We need to quieten the steel panel that carries the outlets of a generator enclosure. This part covers its inside. 300 a year.

The panel is a tray 584 mm wide and 1,482 mm high inside the engine room, with edges 40 mm deep. Datum: its middle and its lower edge, seen from outside. M8 flange bolts run through the edges, 24 mm behind the face, and need a spanner:
- left edge at heights 1,150 and 1,410
- right edge at 52, 730 and 1,300
- lower edge at ±200.

Roof nuts, 11 mm across, sit at height 1,467.

Things that pass through the face: an outlet frame with its nuts, 218 × 680 mm round height 518; a stop button's housing, 108 × 108 mm round 1,080; four small rivets at ±82 mm, heights 1,247 and 1,395. The air is warm, and the part must stay put under vibration.

The aim is to cover as much steel as possible with something that absorbs sound, and still let a fitter reach every bolt. I use self-adhesive acoustic foam, 25 mm thick. It sits inside the 40 mm edges and needs no fasteners.

The sheet is 572 mm wide, 6 mm short of the panel on each side, and runs from 6 to 1,450 mm in height. That keeps its upper edge below the roof nuts.

The bolts lie 24 mm behind the face, right in the foam's depth. Each therefore gets a round notch of 45 mm radius, centred on the foam's side edge or on the panel's lower edge, for head and spanner. In the lower right corner the notches alone aren't enough: under the one at 52 mm they would leave a tongue of foam 1 mm high at its tip, which vibration would work loose. The whole corner to the right of 200 mm and below 52 mm is therefore cut away.

The two large windows match the outlet frame and the stop housing, so nuts and bodies don't press into foam. Four 20 mm holes clear the rivet tails, which would otherwise lift the sheet off its glue. All of it is one flat cut.

CAD program (OpenSCAD, mm):

```openscad
// Socket panel lining.

$fn = 96;

LENGTH = 3600;
DECK = 420;  // height of the panel's lower edge above the ground
SEAMS = [0, 343, 978, 1562, 1720, 2463, LENGTH];
MIDDLE_W = SEAMS[3] - SEAMS[2];
EAVES = 1870;
LINING = 25;
LINING_GAP = 6;
LINING_NOTCH = 90;
SHORT_SEAM_ZS = [1570, 1830];
POST_SEAM_ZS = [472, 1150, 1720];
MIDDLE_FEET = both(200);
SOCKET_BOX_Z = 938;
BEZEL = [218, 680];
STOP_Z = 1500;
STOP_SHROUD = 108;
RATING_Z = 1741;
RATING_RIVETS = grid(both(82), both(74));

function both(half, middle = 0) = [middle - half, middle + half];

function grid(us, vs) = [for (u = us, v = vs) [u, v]];

function above(heights) = [for (z = heights) z - DECK];

module circles(d, centres) {
    for (c = centres)
        translate(c)
            circle(d = d);
}

// Sound-absorbing foam, notched round the bolts
module lining(xs, zs, bolts) {
    rotate([90, 0, 0])
        linear_extrude(LINING, center = true)
            difference() {
                translate([xs[0], zs[0]])
                    square([xs[1] - xs[0], zs[1] - zs[0]]);
                circles(LINING_NOTCH, bolts);
                children();
            }
}

module middle_lining() {
    half = MIDDLE_W / 2 - LINING_GAP;
    lining(
        both(half),
        [LINING_GAP, EAVES - DECK],
        concat(
            grid([-half], above(SHORT_SEAM_ZS)),
            grid([half], above(POST_SEAM_ZS)),
            grid(MIDDLE_FEET, [0])
        )
    )
        children();
}

middle_lining() {
    translate([0, SOCKET_BOX_Z - DECK])
        square(BEZEL, center = true);
    translate([0, STOP_Z - DECK])
        square(STOP_SHROUD, center = true);
    translate([0, RATING_Z - DECK])
        circles(20, RATING_RIVETS);
    // Lower right corner, where the notches would leave a thin tongue
    translate([MIDDLE_FEET[1], 0])
        square([MIDDLE_W / 2 - MIDDLE_FEET[1], POST_SEAM_ZS[0] - DECK]);
}
```
